- Cross member at the rear of a tow tractor's welded frame. It stiffens the backrest's plate at the foot of the trolley hitch.
- Datum: the plate's front face, the truck's centreline and the floor.
- The plate is 6 mm thick, and the beam lies flat against its front face.
- Two side rails run fore and aft, with inner faces 283 mm each side of the centreline. The beam is joined to both.
- The deck's underside is 159 mm up, and the deck is joined to the plate too. Nothing may hang lower than 63 mm.
- Cables drop through a 36 mm hole in the deck, centred 40 mm ahead of the plate and 232 mm to the right. Keep clear of it.
- The hitch box stands on the plate's rear face, on two webs 97 mm each side of the centreline. It pulls rearward with 2,000 N, 185 mm up, with jerks on top.
- Dry halls. 150 a year.

Rails, deck and ground clearance leave a strip 566 mm long and 96 mm high, so thickness is the real choice. The pull comes in 26 mm above the beam, so the deck shares it. To be safe I treat the beam as carrying all of it, on two points: 1,000 N × (283 − 97) mm = 186 N m.

At 15 mm the section modulus is 96 × 15² / 6 = 3,600 mm³, which gives 52 MPa. A 10 mm plate would see 116 MPa, too near the yield of S235 once trolleys jerk. The cable hole's edge is 22 mm from the plate, so 15 mm leaves 7 mm free.

The piece is a plain rectangle, plasma-cut from S235 plate and welded to the rails and the backrest's plate. It has no holes, because nothing is screwed to it.

The part in build123d (millimetres):

```python
"""Rear beam."""

import math
from build123d import *

FRAME_Z = 63
DECK_Z, DECK_T = 165, 6
RAIL_Y = 283
REAR_BEAM_T = 15
WAYS = {"x": Vector(1, 0, 0), "y": Vector(0, 1, 0), "z": Vector(0, 0, 1)}


def plane_at(axis, level):
    """Across x the sketch reads (y, z), across y (x, z), across z (x, y)."""
    return {"x": Plane.YZ.offset(level), "y": Plane.XZ.offset(-level), "z": Plane.XY.offset(level)}[axis]


def course(points, closed=False):
    """Lines and arcs through corners (u, v) or (u, v, radius)."""
    spots, runs = [Vector(p[0], p[1]) for p in points], []
    for k, spot in enumerate(spots):
        radius = points[k][2] if len(points[k]) > 2 and (closed or 0 < k < len(spots) - 1) else 0
        if not radius:
            runs.append((spot,))
            continue
        back, on = (spots[k - 1] - spot).normalized(), (spots[(k + 1) % len(spots)] - spot).normalized()
        half = math.acos(back.dot(on)) / 2
        reach = radius / math.tan(half)
        runs.append((spot + back * reach, spot + (back + on).normalized() * (radius / math.sin(half) - radius), spot + on * reach))
    edges = []
    for k, run in enumerate(runs):
        if len(run) == 3:
            edges.append(Edge.make_three_point_arc(*run))
        following = runs[(k + 1) % len(runs)][0]
        if (closed or k < len(runs) - 1) and (following - run[-1]).length > 1e-6:
            edges.append(Edge.make_line(run[-1], following))
    return Wire(edges)


def oblong(us, vs, radius=0):
    return [(us[0], vs[0], radius), (us[1], vs[0], radius), (us[1], vs[1], radius), (us[0], vs[1], radius)]


def span(half):
    return -half, half


def pad(axis, levels, points, mode=Mode.ADD):
    """Extrudes an outline along an axis, from one level to the other."""
    with BuildSketch(plane_at(axis, min(levels))) as sketch:
        add(Face(course(points, closed=True)))
    extrude(sketch.sketch, abs(levels[1] - levels[0]), dir=WAYS[axis], mode=mode)


def block(xs, ys, zs, radius=0, mode=Mode.ADD):
    pad("z", zs, oblong(sorted(xs), sorted(ys), radius), mode)


with BuildPart() as beam:
    block((0, REAR_BEAM_T), span(RAIL_Y), (FRAME_Z, DECK_Z - DECK_T))

result = beam.part
```
